Across the back of a demolition machine's middle arm link, which is 126 mm wide, goes a bar that carries a bent sheet visor beyond the arm's left side. It rests on a 6 mm sheet bracket and is held with it to the arm by two M8 screws, 16 mm to each side of the arm's middle. The visor is screwed to the bar's front face with two M6 screws, 56 and 100 mm left of the middle and 20 mm above the bar's foot. Lumps of concrete may hit it, and every kilogram here has to be lifted by the arm. 250 a year.

Weight out on the arm counts against the tool, yet the bar must survive stones. A solid 50 x 40 mm flat in 6061-T6 does both: it weighs about 0.9 kg, a third of the same bar in steel, and has no thin wall to dent.

It needs only sawing, drilling and tapping from stock, with no welding or bending. The left end is cut square 120 mm from the arm's middle, 20 mm past the outer visor screw. The right end is sawn at 25°.

Two 9 mm holes go right through its 40 mm height, so the M8 screws clamp bar and bracket to the arm together. The visor's M6 threads are 18 mm deep, three diameters, because aluminium strips more easily than steel; their 5 mm core holes run right through the bar. It is deburred and powder coated.

The model, in CadQuery:

```python
"""Lamp bar: x forward along the arm, y to the left from the arm's middle, z up from the arm's back. The bar's foot is at z = 6, on the bracket."""

import math
import cadquery as cq

CLEAR = {3: 3.4, 4: 4.5, 5: 5.5, 6: 6.6, 8: 9, 10: 11, 12: 13.5, 16: 17.5}
SHIELD_T = 6
LAMP_BRACKET_SCREWS = [(0, 16), (0, -16)]
LAMP_BAR, LAMP_BAR_Y, LAMP_BAR_MITRE = (50, 40), (-52, 120), 25  # along the arm, height; its ends, from the right; the slope of the right one
VISOR_THREAD = 18
VISOR_SCREWS = (56, 100)

(width, height), (right, left) = LAMP_BAR, LAMP_BAR_Y
slope = height / 2 * math.tan(math.radians(LAMP_BAR_MITRE))
bar = (
    cq.Workplane("YZ")
    .polyline([(right - slope, SHIELD_T), (left, SHIELD_T), (left, SHIELD_T + height), (right + slope, SHIELD_T + height)])
    .close()
    .extrude(width / 2, both=True)
    .copyWorkplane(cq.Workplane("XY", origin=(0, 0, SHIELD_T + height)))
    .pushPoints(LAMP_BRACKET_SCREWS)
    .hole(CLEAR[8])
    .copyWorkplane(cq.Workplane("YZ", origin=(width / 2, 0, 0)))
    .pushPoints([(y, SHIELD_T + height / 2) for y in VISOR_SCREWS])
    .cboreHole(5, 6, VISOR_THREAD)
)

result = bar
```
